Design the floor on which a water chiller stands inside a laser cabinet.

Datum is the cabinet's centre, x right, y to the rear. The outline is 736 × 874 mm, front corners cut off by 40 × 40 mm, corners rounded to 12 mm. A wall 18 mm in from the edge supports it all round from below; corner posts stand on its edge. The chiller weighs 62 kg and covers 500 × 720 mm in the middle. Its feet reach x ±276 and take M6 screws at x ±264, y ±300, driven from above, where nobody can hold a nut. It draws air from below through at least 0.05 m² beside and in front of it.

The side panels are held by M4 screws at x ±341, y −350 and 380. The door's lower pivot has an M4 thread at x −279, y −424. Dusty workshop; 150 a year.

Stiffness sets the thickness. The floor spans about 700 mm between the walls, and 62 kg spread over it bends a plain 4 mm plate by roughly 1.2 mm. A 2 mm sheet would be only an eighth as stiff. So it is 4 mm S235, laser-cut and flat. The windows will add a little to that sag.

Air comes through eight windows of 50 × 110 mm along the sides and three of 150 × 40 mm at the front, 0.061 m² together. The side windows begin at 278 mm from the middle, just outside the chiller's feet.

The thickness also allows M4 threads straight in the plate for the panels and the pivot. The chiller's M6 screws get self-clinching nuts, pressed into 8.7 mm holes from below. They hold by themselves, so the screws can be driven from above.

The model, in build123d:

```python
"""Cabinet floor."""

import math
from collections import namedtuple
from build123d import *

STOCK = 3
LEAD_IN = 0.5
PITCH = {3: 0.5, 4: 0.7, 5: 0.8, 6: 1, 8: 1.25, 10: 1.5, 12: 1.75, 16: 2}
CLINCH = {3: (4.2, 6.3, 1.5), 4: (5.4, 7.9, 2), 6: (8.7, 11, 4)}  # self-clinching nuts: hole, body, height
WAYS = {"+X": (1, 0, 0), "-X": (-1, 0, 0), "+Y": (0, 1, 0), "-Y": (0, -1, 0), "+Z": (0, 0, 1), "-Z": (0, 0, -1)}
ORIGIN = (0, 0, 0)
Seat = namedtuple("Seat", "name way at d depth over fit", defaults=(0, STOCK + 3, False))
Pad = namedtuple("Pad", "name way at w h over", defaults=(STOCK + 3,))
Holes = namedtuple("Holes", "name way points d depth")
Threads = namedtuple("Threads", "name way points d depth through", defaults=(False,))
BackFace = namedtuple("BackFace", "name way at d depth bore")  # the far side of a wall, which a disc cutter reaches through the bore
Slot = namedtuple("Slot", "name way at d length angle depth")
PAD_CORNER = 11


def facing(way, at=ORIGIN):
    """The plane through `at` that looks along `way`."""
    return Plane(at, x_dir=(0, 1, 0) if way[1] == "X" else (1, 0, 0), z_dir=WAYS[way])


def polar(r, angle):
    return r * math.cos(math.radians(angle)), r * math.sin(math.radians(angle))


def level(places, z):
    return [(x, y, z) for x, y in places]


def corners(u, v):
    return [(u, v), (-u, v), (-u, -v), (u, -v)]


def rod(way, at, d, start, end):
    return Solid.make_cylinder(d / 2, end - start, facing(way, at).offset(start))


def spun(points, plane=Plane.XY):
    """A solid of revolution about the plane's normal, through (diameter, height) points."""
    return Solid.revolve(Face(Wire.make_polygon([(d / 2, 0, z) for d, z in points])), 360, Axis.Z).transform_shape(plane.reverse_transform)


def tangents(circles):
    """Outward normals of the lines that join circles (u, v, r), taken anticlockwise; a negative r is a hollow."""
    return [math.atan2(v1 - v0, u1 - u0) - math.acos((r0 - r1) / math.hypot(u1 - u0, v1 - v0)) for (u0, v0, r0), (u1, v1, r1) in zip(circles, circles[1:] + circles[:1])]


def outline(circles, inset=0.0, plane=Plane.XY):
    """The closed line of arcs and tangents round these circles, set in by `inset`."""
    normals, edges = tangents(circles), []

    def point(circle, angle):
        return plane.from_local_coords((circle[0] + (circle[2] - inset) * math.cos(angle), circle[1] + (circle[2] - inset) * math.sin(angle), 0))

    for k, circle in enumerate(circles):
        before, after = normals[k - 1], normals[k]
        sweep = (after - before) % math.tau if circle[2] > 0 else -((before - after) % math.tau)
        edges.append(Edge.make_three_point_arc(point(circle, before), point(circle, before + sweep / 2), point(circle, after)))
        edges.append(Edge.make_line(point(circle, after), point(circles[(k + 1) % len(circles)], after)))
    return Wire(edges)


def box_outline(u0, u1, v0, v1, r):
    return [(u1 - r, v1 - r, r), (u0 + r, v1 - r, r), (u0 + r, v0 + r, r), (u1 - r, v0 + r, r)]


def prism(plane, circles, start, end, inset=0.0):
    return Solid.extrude(Face(outline(circles, inset, plane.offset(start))), plane.z_dir * (end - start))


def cutters(feature):
    """What the tools of one feature take away."""
    f = feature
    if isinstance(f, Seat):
        mouth = [(f.d, -LEAD_IN), (f.d + 2 * LEAD_IN, 0)] if f.fit else []
        return [spun([(0, -f.depth), (f.d, -f.depth), *mouth, (f.d + 2 * LEAD_IN * f.fit, f.over), (0, f.over)], facing(f.way, f.at))]
    if isinstance(f, Pad):
        return [prism(facing(f.way, f.at), box_outline(-f.w / 2, f.w / 2, -f.h / 2, f.h / 2, PAD_CORNER), 0, f.over)]
    if isinstance(f, BackFace):
        return [rod(f.way, f.at, f.d, -f.depth, 0)]
    if isinstance(f, Slot):
        return [prism(facing(f.way, f.at), [(*polar(side * (f.length - f.d) / 2, f.angle), f.d / 2) for side in (-1, 1)], -f.depth, 0.5)]
    if isinstance(f, Holes) or f.through:
        return [rod(f.way, p, f.d, -f.depth - 0.5 * isinstance(f, Threads), 0.5) for p in f.points]
    pilot, floor = f.d - PITCH[f.d], -f.depth - 2 * PITCH[f.d]
    return [spun([(0, floor - 0.3 * pilot), (pilot, floor), (pilot, -f.depth), (f.d, -f.depth), (f.d, 0.5), (0, 0.5)], facing(f.way, p)) for p in f.points]


def machine(features):
    for way in dict.fromkeys(f.way for f in features):
        add([cutter for f in features if f.way == way for cutter in cutters(f)], mode=Mode.SUBTRACT)


HX = 368
HY = 437
NOSE = 40
CORNER_R = 12
LEDGE_T = 4
BODY_Z = (183, 897)
POST_Z = (BODY_Z[0] + LEDGE_T, BODY_Z[1] - LEDGE_T)
PIVOT = (-279, 13 - HY)
PANEL_SCREWS_X = HX - 27
PANEL_SCREWS_Y = (-350, 380)
INTAKES = [*[((x, y), 50, 110) for x in (-303, 303) for y in (-225, -75, 75, 225)], *[((x, -388), 150, 40) for x in (-170, 0, 170)]]  # windows through which the chiller draws air: middle, width, depth
Device = namedtuple("Device", "size ears screw")  # a box on a foot plate, with screw holes at `ears`
CHILLER, CHILLER_AT = Device((500, 720, 380), corners(264, 300), 6), (0, 0, POST_Z[0])


def right_corners(inset=0):
    x, y, nose = HX - inset, HY - inset, NOSE - inset * (2 - math.sqrt(2))
    return [(x - nose, -y), (x, nose - y), (x, y)]


def plan():
    centres = right_corners(CORNER_R)
    return [(x, y, CORNER_R) for x, y in centres] + [(-x, y, CORNER_R) for x, y in centres[::-1]]


def ears(device, at):
    return [(at[0] + u, at[1] + v) for u, v in device.ears]


def clinch_holes(way, points, size, t):
    return Holes("clinch nuts", way, points, CLINCH[size][0], t + 0.5)


PANEL_SCREWS = [(x, y) for x in (-PANEL_SCREWS_X, PANEL_SCREWS_X) for y in PANEL_SCREWS_Y]
DECK_CUTS = [Threads("panels and door", "+Z", level([*PANEL_SCREWS, PIVOT], LEDGE_T), 4, LEDGE_T, True)]

with BuildPart() as floor:
    add(prism(Plane.XY, plan(), 0, LEDGE_T))
    with BuildSketch():
        for at, w, d in INTAKES:
            with Locations(at):
                RectangleRounded(w, d, 8)
    extrude(amount=LEDGE_T, mode=Mode.SUBTRACT)
    machine([*DECK_CUTS, clinch_holes("+Z", level(ears(CHILLER, CHILLER_AT), LEDGE_T), CHILLER.screw, LEDGE_T)])

result = floor.part
```
